Two of these hold a 90 mm thruster in the middle of a water tunnel with a 154 mm bore; six are needed a year. Measure radially from the common axis and forward from the rear face of the thruster's tube. On each side the thruster has a lug, 8 mm thick, reaching from 45 to 67 mm radius and from 3 to 75 mm forward. The lug's flat face is 3 mm off the radial plane and has M6 threads at 56 mm radius, 42 and 64 mm forward. The tunnel wall has holes for M5 screws in the radial plane itself, 16 and 53 mm forward. Together the two carry up to 150 N along the axis and 3 N m about it, in sea water, and they stand in the stream.

The strut bridges from a lug beside the radial plane to screws that lie in it. It is milled from aluminium 6061-T6 flat bar, 12 mm thick and 72 mm long, the same length as the lug.

The outer edge keeps the full 12 mm, centred on the radial plane. An M5 thread there has 3.5 mm of metal on each side. Inboard of 67.5 mm radius, 3 mm is milled away, so the remaining 9 mm leaf lies flat on the lug and its step clears the lug's edge by 0.6 mm. Two M6 clearance holes match the lug.

The strut starts at 46 mm radius, 1 mm off the thruster, and ends at 76.5 mm, 0.5 mm short of the tunnel wall at the middle of its thickness. The tunnel must slide over the thruster before its screws are drawn up, and the strut's square outer corners, 6 mm to each side, come nearest to it: they lie at √(76.5² + 6²) = 76.73 mm radius, 0.27 mm short of the wall. A strut that ended at 76.75 mm would leave them only 0.02 mm. The M5 threads are 8.5 mm deep, so they end before the step. The load is only 75 N a strut, so the threads set the thickness, and the strut stays slim in the stream.

The model, in OpenSCAD:

```openscad
// Tunnel strut: x outward from the common axis, z aft from the rear face of the thruster's tube, so forward is negative.

$fn = 96;
eps = 0.01;

PITCH = 0.8;  // M5, ISO 261 coarse
CLEAR = 6.6;  // M6, ISO 273

LUG = [22, 8, 72];
LUG_Z = -75;
LUG_FOOT = 44.9;
LUG_SCREW_R = LUG_FOOT + LUG[0] / 2;
LUG_SCREW_Z = [-64, -42];
STRUT_IN = 46;
STRUT_REBATE = 67.5;
STRUT_OUT = 76.5;  // its outer corners clear the tunnel's bore by 0.27 mm
STRUT_T = 12;
STRUT_TAP_Z = [-53, -16];
FIN_T = 6;

// A clearance hole through depth, along +z.
module passing(d, depth) {
    translate([0, 0, -eps])
        cylinder(d = d, h = depth + 2 * eps);
}

// A threaded hole along +z: thread at its major diameter, then the tap drill and its point.
module tapped(d, length, pitch) {
    r = (d - pitch) / 2;
    depth = length + 2.5 * pitch;
    rotate_extrude()
        polygon([
            [0, -eps],
            [d / 2, -eps],
            [d / 2, length],
            [r, length],
            [r, depth],
            [0, depth + 0.6 * r]
        ]);
}

// A box between pairs of coordinates.
module slab(x, y, z) {
    translate([x[0], y[0], z[0]])
        cube([x[1] - x[0], y[1] - y[0], z[1] - z[0]]);
}

function centred(size) = [-size / 2, size / 2];

difference() {
    slab([STRUT_IN, STRUT_OUT], centred(STRUT_T), [LUG_Z, LUG_Z + LUG[2]]);

    slab([0, STRUT_REBATE], [FIN_T / 2, STRUT_T], [LUG_Z - eps, 0]);

    for (z = LUG_SCREW_Z)
        translate([LUG_SCREW_R, -STRUT_T / 2, z])
            rotate([-90, 0, 0])
                passing(CLEAR, STRUT_T);

    for (z = STRUT_TAP_Z)
        translate([STRUT_OUT, 0, z])
            rotate([0, -90, 0])
                tapped(5, 8.5, PITCH);
}
```
